- Keep the front strip of a grinding machine's roof from sagging. The roof is 3 mm steel sheet.
- Datum: x runs from the side face of a cross beam on the roof, y from the roof's front edge at x = 0, z from its upper face.
- The strip is at least 350 mm wide beside a large opening. A wall carries it on a top flange at x = 842 to 881, which reaches back only to y = 112. A roller on a sliding hood carries it from below, only at y = 8 to 23, at x = 27 with the hood shut and at x = 467 with it open. The cross beam's front end is at y = 133.
- The hood passes 6 mm under the sheet, as far as x = 487. A drive on the grinding head rises to 12 mm under it near x = 824, y = 170.
- Free room on top: x = 0 to 881, y = 110 to 350. Screw heads lie in front of that.
- Load: the strip's own weight, about 70 N.
- Coolant mist below, shop air above.
- 25 a year.

The sheet needs depth, and with gaps of 6 and 12 mm underneath, that depth can only stand on top.

I use a length of 40 x 40 x 4 mm mild steel angle, sawn square, welded to the roof and painted. One leg lies flat on the sheet and gives the welds a seat; the other stands up and gives the stiffness. At 25 a year, stock angle needs only a saw.

Held at its ends alone, as with the hood shut, the bare strip would sag 5wL⁴/(384EI) = 3.4 mm over 854 mm, more than half of the hood's gap. Its second moment of area is 350 x 3³/12 = 790 mm⁴. The angle alone has about 46,000 mm⁴, which brings the sag between its ends down to about 0.1 mm.

The angle is 834 mm long. It starts against the cross beam, so no length of bare sheet is left there to bend, and ends 47 mm before the wall. It lies at y = 220 to 260, clear of the screws and of the opening's edge.

That is behind the wall's flange, so at this end bare sheet carries the angle, over the 128 mm from the flange to the angle's middle. Half the weight of strip and angle is 45 N. Even a band of sheet no wider than the flange's 39 mm, with a second moment of area of 88 mm⁴, would sag only FL³/(3EI) = 1.7 mm under it. Both gaps allow that.

The roller, too, bears in front of the angle, 217 mm from its middle. Between them the sheet bends and the angle twists, which an open section does easily. I have no sum for that sag, so it is still open whether the hood's 6 mm are enough. Measure this gap on the first roof, with the hood shut, half open and open. If the hood touches, a 40 x 40 x 4 mm square tube at y = 110 to 150 must take the angle's place: it hardly twists, and leaves only 87 mm of bare sheet behind the roller.

The part in OpenSCAD (millimetres):

```openscad
// Roof stiffener, drawn in the machine's coordinates: the brief's datum lies at x = 876, y = -640, z = 2125.

$fn = 96;

SHEET = 3;
CROSS_BEAM = [50, 50, 5];
CRANE_SLOT_X = [722, 792];
ROOF_Z = 2122;

SLOT_LIP_X = [CRANE_SLOT_X[0] - 4, CRANE_SLOT_X[1] + 30];
ROOF_BEAM_AT = [SLOT_LIP_X[1] + 4 + CROSS_BEAM[0] / 2, 120, ROOF_Z + SHEET + CROSS_BEAM[1] / 2];

// Extrudes corners (y, z) over a span of the X axis.
module prism_x(span, points) {
    translate([span[0], 0, 0])
        rotate([90, 0, 90])
            linear_extrude(height = span[1] - span[0])
                polygon(points);
}

z = ROOF_Z + SHEET;

module angle() {
    prism_x([ROOF_BEAM_AT[0] + CROSS_BEAM[0] / 2, 1710],
            [[-420, z], [-380, z], [-380, z + 40], [-384, z + 40], [-384, z + 4], [-420, z + 4]]);
}

angle();
```
